A mower's cutter deck hangs on swinging stainless steel links, and this part is the pivot at each of their four axes. It passes through a pair of lugs at least 14 mm thick, whose outer faces stand 38 mm either side of the middle and whose bores are 6.4 mm on the chassis or 6.65 mm on the deck, and just outside each face it carries a link 3.04 mm thick with a 6.4 mm reamed hole. The links swing through 42° and load each end with up to 70 N, a tie link moves past 44.3 mm from the middle, and the joint gets wet, is never greased and must come apart with hand tools; 80 are needed a year.

Stainless links on a stainless pivot could seize when they run dry, so the shaft is turned from brass C360, which also stands the wet. At 6.35 mm it has 0.05 mm of play in the links' holes. Strength isn't the issue: 70 N acting 9 mm out from the middle of a lug gives 630 N·mm, or 25 MPa.

Each end has a groove 4 mm in diameter for a DIN 6799 E-clip, which pushes on and off sideways. The grooves begin 41.54 mm from the middle. That leaves each link 0.5 mm of play between lug and clip, and puts the weak groove outside the link, where nothing bends it. The shaft ends 43.54 mm from the middle, so the tie link passes with about 0.8 mm to spare when the shaft is centred. Both ends are chamfered for threading through the four holes.

The part in CadQuery (millimetres):

```python
"""Link shaft."""

import cadquery as cq

SHEET = 3.04
LINK_X = 38
LINK_PIN = 6.35

LINK_SEAT = LINK_X + 0.3
CLIP_AT = LINK_SEAT + SHEET + 0.2
LINK_SHAFT_GROOVES = [(4, CLIP_AT, CLIP_AT + 0.75), (4, -CLIP_AT - 0.75, -CLIP_AT)]  # DIN 6799 size 4

part = (
    cq.Workplane("XY")
    .circle(LINK_PIN / 2)
    .extrude(CLIP_AT + 2, both=True)
    .faces("<Z or >Z")
    .edges()
    .chamfer(0.3)
)

for d, start, end in LINK_SHAFT_GROOVES:
    groove = cq.Workplane("XY").workplane(offset=start).circle(8 / 2).circle(d / 2).extrude(end - start)
    part = part.cut(groove)

result = part
```
